- Locks a panel light onto the spigot of a light stand. It is turned by hand, without tools.
- It works in a brass M6 bush, 9 mm long, set crosswise in the light's socket. The bush's outer end is flush with a 14 mm boss, 17.3 mm from the axis of the bore.
- It must press directly on the spigot, whose near side lies 7.7 mm from that axis when it is tight against the far wall.
- Firm fingers give 1.2 N·m; about 1,000 N should reach the spigot.
- Used indoors, and loosened and tightened at every set-up.
- 20,000 a year.

The thread must reach 17.3 - 7.7 = 9.6 mm into the socket. An M6 x 16 bolt with its head buried in the knob stands out 12 mm, so 2.4 mm stays free between hub and boss when it is tight.

Steel takes the thread and the pressure; PA6-GF30 moulded over the bolt's head makes the grip. The hexagon carries the torque into the plastic, with 4 mm under the head and 2.5 mm over it.

Five lobes reach about 15 mm from the axis, with valleys at 12 mm. At 1.2 N·m, finger and thumb on opposite sides, 27 mm apart, push with about 44 N each. The grip is 13 mm high and sits on a hub 8 mm high, which keeps the fingers away from the socket.

The outer face is cored, leaving a rim about 3 mm thick and a hollow post, since a solid grip would sink and cool slowly. The mould parts round the lobes, and the faces draft both ways from there.

The part in CadQuery (millimetres):

```python
"""Stand knob."""

import math

import cadquery as cq

stud_head_z = 4
stud_l = 16
stand_grip = (14, 16, 8, 13)


def lobes(reach):
    """The outline of a five-lobed grip."""

    def ring(r, start):
        angles = [math.radians(start + 72 * k) for k in range(5)]
        return [(r * math.cos(a), r * math.sin(a)) for a in angles]

    tips, valleys = ring(1.16 * reach, 90), ring(0.85 * reach, 126)
    outline = cq.Sketch()
    for k in range(5):
        outline = outline.arc(tips[k - 1], valleys[k - 1], tips[k])
    return outline.assemble().vertices().fillet(reach / 6).reset()


def lobed_knob(reach, hub_d, hub_h, grip_h, hub_draft):
    """A grip on a hub; its outer face is cored"""
    middle, top = hub_h + grip_h / 2, hub_h + grip_h
    floor = hub_h + 2.5
    depth = top - floor

    grip = (
        cq.Workplane("XY", origin=(0, 0, middle))
        .placeSketch(lobes(reach))
        .extrude(grip_h / 2, taper=1)
        .faces(">Z")
        .edges()
        .fillet(1.2)
        .mirror("XY", (0, 0, middle), union=True)
    )
    hub = (
        cq.Workplane("XY", origin=(0, 0, hub_h))
        .circle(hub_d / 2)
        .extrude(-hub_h, taper=hub_draft)
    )
    core = (
        cq.Workplane("XY", origin=(0, 0, top))
        .placeSketch(lobes(reach - 3))
        .extrude(-depth, taper=1)
    )
    post = (
        cq.Workplane("XY", origin=(0, 0, floor))
        .circle(0.85 * reach / 2)
        .extrude(depth, taper=1)
    )
    bore = (
        cq.Workplane("XY", origin=(0, 0, top))
        .circle((0.85 * reach - 4) / 2)
        .extrude(-depth, taper=1)
    )
    return grip.union(hub).cut(core).union(post).cut(bore)


def make_bolt(length):
    return (
        cq.Workplane("XY")
        .polygon(6, 10 / math.cos(math.radians(30)))
        .extrude(4)
        .union(cq.Workplane("XY").circle(6 / 2).extrude(-length))
    )


result = lobed_knob(*stand_grip, 8).cut(
    make_bolt(stud_l).translate((0, 0, stud_head_z))
)
```
